Design the piece that lets a handle's M22 threaded bush be clamped in a 46 mm square cut-out, in doors 2 to 6 mm thick. Measure from the door's outer face, on the bush's axis.

In front, the handle's housing rests on the door with its outer rim, and a round land of radius 18 about the bush lies in the door's plane, over the cut-out. Round that lies foam, which laps only 1.9 mm of door above the cut-out and needs backing there. On doors over 2.5 mm the fitter may stick more foam on the piece to reach it. Behind, a nut 27 across flats and 3.5 thick is tightened to 4 N m, a pull of about 0.9 kN. The bush's thread ends 14.5 behind the datum.

A rubber frame gasket, 48.8 square outside, 1.2 wide and 1.5 thick, seals on the door's back and wants 20% squeeze. The clamping force must go into the door, never into the land. Outdoors, -30 to +80 °C; 20,000 a year.

The load is a steady 0.9 kN spread over a frame, so a moulding in glass-filled polyamide will do, and it can't corrode. It will relax somewhat when hot, which I accept.

The flange is 50.5 square and laps the door 2.25 mm all round. Its outer 0.8 mm bears on the metal, and a rebate 1.2 deep squeezes the gasket by 0.3, which is 20%, on any door.

The 45.6 mm spigot comes up level with the face of a 2 mm door and backs the foam. Its middle is sunk 0.8 over a radius of 18.5, so the nut draws the flange onto the door and not the spigot onto the land. On a 6 mm door the spigot's face lies 4 mm back, so on doors over 2.5 mm the fitter must stick foam on it to make up the difference.

The nut's seat is 7.5 behind the datum. On a 6 mm door it moves to 11.5, and 3 mm of thread is still in the nut. Behind, a 30 mm collar and eight 2 mm ribs carry the nut's force outward without a thick section.

The model, in CadQuery:

```python
"""Adapter. Fits the bush to a 46 x 46 cut-out; its nut takes 4 N m."""

import math
import cadquery as cq

SPIGOT = 45.6
DOOR = 2
DRAFT = 1
LAND_R = 18
BUSH_D = 22
ADAPTER = 50.5
ADAPTER_CORNER = 3
ADAPTER_T = 1.7
ADAPTER_Z, ADAPTER_SLOPE, ADAPTER_WEB, ADAPTER_POCKET, ADAPTER_RIB, ADAPTER_RIBS, COLLAR_D, DRAW = -7.5, 40, 3.6, 40.4, 2, 4, 30, 0.8
FRAME = 48.8
FRAME_SUNK = 1.2


def rounded_square(side, radius):
    return cq.Sketch().rect(side, side).vertices().fillet(radius).reset()


def drafted(plan, z0, z1, angle=DRAFT, edge=0):
    """Extrudes a sketch from z0 up or down to z1, narrowing by the draft angle; edge rounds the far end."""
    solid = cq.Workplane("XY", origin=(0, 0, z0)).placeSketch(plan).extrude(z1 - z0, taper=angle)
    if edge:
        solid = solid.faces(">Z" if z1 > z0 else "<Z").edges().fillet(edge)
    return solid


def frame_outline(inset=0):
    """Outline of the frame gasket; its tight corners stay outside those of the cut-out."""
    return rounded_square(FRAME - 2 * inset, 1.7 - inset)


adapter = drafted(rounded_square(ADAPTER, ADAPTER_CORNER), -DOOR, -DOOR - ADAPTER_T, 2)

# Sloping underside
slope_z = -DOOR - ADAPTER_T
inset = ADAPTER_T * math.tan(math.radians(2))
side = ADAPTER - 2 * (slope_z - ADAPTER_Z) / math.tan(math.radians(ADAPTER_SLOPE))
underside = (
    cq.Workplane("XY", origin=(0, 0, slope_z))
    .placeSketch(
        rounded_square(ADAPTER - 2 * inset, ADAPTER_CORNER - inset),
        rounded_square(side, ADAPTER_CORNER).moved(cq.Location(cq.Vector(0, 0, ADAPTER_Z - slope_z))),
    )
    .loft()
)
adapter = adapter.union(underside)
adapter = adapter.cut(drafted(frame_outline(-0.05), -DOOR, -DOOR - FRAME_SUNK, 2, 0.3))

# Spigot: its face lies level with the door and widens the foam's seat; its middle is sunk, so that the nut always draws on the door
adapter = adapter.union(drafted(rounded_square(SPIGOT, 2), -DOOR - FRAME_SUNK, 0))
adapter = adapter.cut(cq.Solid.makeCone(LAND_R + 0.5, LAND_R + 0.6, DRAW, cq.Vector(0, 0, -DRAW)))

# pockets between the ribs
pockets = cq.Sketch().rect(ADAPTER_POCKET, ADAPTER_POCKET).circle(COLLAR_D / 2, mode="s")
for i in range(ADAPTER_RIBS):
    pockets = pockets.rect(2 * ADAPTER, ADAPTER_RIB, angle=(i + 0.5) * 180 / ADAPTER_RIBS, mode="s")
pockets = pockets.clean().vertices().fillet(0.9).reset()
adapter = adapter.cut(drafted(pockets, ADAPTER_Z, -ADAPTER_WEB, edge=0.5))

adapter = adapter.cut(cq.Solid.makeCone(BUSH_D / 2 + 0.1, BUSH_D / 2 + 0.2, -ADAPTER_Z, cq.Vector(0, 0, ADAPTER_Z)))

result = adapter
```
